This is the outer wall of the delivery channel on a small vibratory bowl, which feeds either flat rings of 6 mm diameter or springs 8.5 mm long with a 6 mm end.

Measure from the bowl's axis. The channel's floor is a flat ledge whose outer edge lies at radius 120. At the outlet it runs on straight, along the tangent, for 95 mm. A divider on the ledge has its outer face at radius 111.5, and the lane between it and your wall takes one file of parts with 0.5 mm of play. Parts come onto the ledge between 240° and 281° before the start of the straight. Some arrive standing up, and none may go over the edge.

It vibrates at 100 Hz with the bowl, so keep it light. Twelve a year.

The lane sets the inner face: 111.5 + 6 + 0.5 = radius 118. With 2 mm sheet the outer face then lies flush with the ledge's edge at 120, where it can be welded from outside.

The tallest part is a standing spring of 8.5 mm. A wall of 12 mm holds it with 3.5 mm to spare, and anything higher only adds mass that shakes.

It wraps 310° back from the outlet, so it begins 29° before the first point where parts arrive. The remaining 50° of ledge carries nothing and needs no wall. At the outlet the same strip runs straight for 95 mm, so no joint lies where parts queue.

I laser cut a strip of stainless steel 304 and roll it, leaving the end straight. Tumbling and polishing smooth the face on which the parts slide.

The model, in build123d:

```python
"""Small rim."""

from collections import namedtuple
from build123d import *

UP = Vector(0, 0, 1)
Frame = namedtuple("Frame", "x y length width bottom top tube bays", defaults=[1])
RIGHT_TABLE = Frame(800, -300, 390, 550, 55, 720, 40)
TOP_T = 10
Feeder = namedtuple("Feeder", "name hand table base_d cover_d leaf_w waist pot rim_h tongue")
SMALL = Feeder("Small", -1, RIGHT_TABLE.top + TOP_T, 180, 164, 32, 10.5, 85, 12, 95)
BOWL_T = 2
CHANNEL = 31  # round the pot, with a lane along each wall
RIM = (CHANNEL + BOWL_T, 310)


def bowl_wall(feeder, inside, wrap, height, edge_break=0):
    """Strip rolled through wrap degrees, which runs out straight along the outlet."""
    y = feeder.hand * (feeder.pot + inside + BOWL_T / 2)
    with BuildPart() as wall:
        with BuildSketch(Plane.YZ) as section:
            with Locations((y, height / 2)):
                Rectangle(BOWL_T, height)
            if edge_break:
                chamfer(section.vertices(), edge_break)
        revolve(axis=Axis((0, 0, 0), UP * feeder.hand), revolution_arc=wrap)
        extrude(section.sketch, amount=feeder.tongue)
    return wall.part


result = bowl_wall(SMALL, *RIM, SMALL.rim_h)
```
